Shelves in our incubator chamber need supports that wipe clean. The chamber is a drawn shell of 1 mm stainless 304. Its left wall has a window 450 mm deep front to back and 468 mm high, with R10 corners; this part fills it, flush inside.

Datum: the window's centre. A shelf is 557 mm wide between walls 560 mm apart, 468 mm deep, with side rims standing 11.5 mm up. It can sit at six heights, 75 mm apart; its underside is 200 mm below centre at the lowest.

Each shelf weighs 28 N and carries 100 N, half of both on this wall. Users draw it 250 mm forward, which brings the load's centre 245 mm ahead of the datum, and it must not tip.

Inside are 37 °C, 90 % humidity or more, 70 % ethanol and dry heat at 180 °C between runs. Outside is a heated air gap of 10 mm that must stay free. We build 1,500 chambers a year.

Bolted rails would leave crevices, so the supports are embossed into the wall itself. It is pressed flat from 1 mm stainless 304, the shell's own metal, then laser-welded in and polished flush. The outline is 0.1 mm smaller than the window all round, a close gap for a butt weld.

Each of the six levels has three ledges, 10 mm deep, which reach about 8.5 mm under the shelf. Pushed in, a loaded shelf puts (100 + 28) / 6 = 21 N on each. Their tops fall 6 mm toward the chamber, so liquid runs off. They don't centre the shelf: as one side climbs, the other sinks. It can lie up to 1.5 mm off centre, and the ledges still reach about 7 mm under it. Edges have R3, which a cloth can follow and the sheet can form.

Above each level a small boss stands 6 mm out as a tilt stop. With the shelf drawn 250 mm, the load and the shelf's own weight are 42 mm ahead of the front ledge and the stop 93 mm behind that edge: 128 × 42 / 93 = 58 N, shared by both walls. All bosses point inward, so the air gap stays free.

CAD program (CadQuery, mm):

```python
"""Left ledge wall."""

import math

import cadquery as cq

THIN = 1
ROOM_Z = 499
LEVELS = [301 + 75 * i for i in range(6)]
LEDGE_YS, LEDGE_OUT, LEDGE_FALL, TILT_STOP_Y = (82, 245, 408), 10, 6, 135
LEDGE_WALL = (450, 468, 10)  # the flat of a side wall: length, height, corner radius


def boss(root, crest, shift, height):
    """An embossment in its patch of sheet: length and height at the wall and at the crest, which lies higher by shift.

    Returns the embossment and the block of space that its patch takes up."""

    def form(skin):
        """The solid under the sheet's front (skin 0) or under its back (skin THIN)."""

        def flank(at_root, at_crest):
            """Where a flank meets the foot and the top of the wedge."""
            lean = (at_crest - at_root) / height
            start = at_root - math.copysign(skin * math.hypot(1, lean), at_root)
            return start - lean * height, start + lean * (height - skin)

        side_foot, side_top = flank(root[0] / 2, crest[0] / 2)
        upper_foot, upper_top = flank(root[1] / 2, shift + crest[1] / 2)
        lower_foot, lower_top = flank(-root[1] / 2, shift - crest[1] / 2)
        slab = cq.Workplane(origin=(0, 0, -2 * height)).box(
            3 * root[0], 3 * root[1], 2 * height - skin, centered=(True, True, False)
        )
        return (
            cq.Workplane("XZ", origin=(-side_foot, upper_foot, -height))
            .wedge(
                2 * side_foot,
                2 * height - skin,
                upper_foot - lower_foot,
                side_foot - side_top,
                upper_foot - upper_top,
                side_foot + side_top,
                upper_foot - lower_top,
                centered=False,
            )
            .edges("not <Z")
            .fillet(3 - skin)
            .union(slab)
            .faces("|Z")
            .faces(">Z[1]")
            .wires(cq.selectors.LengthNthSelector(0))
            .edges()
            .fillet(3 + skin)
        )

    patch = cq.Workplane().box(root[0] + 5, root[1] + 5, 4 * height)
    return form(0).cut(form(THIN)).intersect(patch), patch


side = -1
trim = 0

ledge, tilt_stop = boss((100, 32), (80, 3), 14.5 - LEDGE_FALL, LEDGE_OUT), boss((16, 29), (3.5, 3), -8.5, 6)

length, height, radius = LEDGE_WALL
grow = trim - 0.1
part = (
    cq.Workplane()
    .rect(length + 2 * grow, height + 2 * grow)
    .extrude(-THIN)
    .edges("|Z")
    .fillet(radius + grow)
)
for (form, patch), ys, rise in ((ledge, LEDGE_YS, -16), (tilt_stop, [TILT_STOP_Y], 24.5)):
    places = cq.Workplane().pushPoints(
        [(side * (LEDGE_YS[1] - y), z + rise - ROOM_Z) for y in ys for z in LEVELS]
    )
    part = part.cut(places.eachpoint(lambda loc: patch.val().moved(loc)))
    part = part.union(places.eachpoint(lambda loc: form.val().moved(loc)))

result = part
```
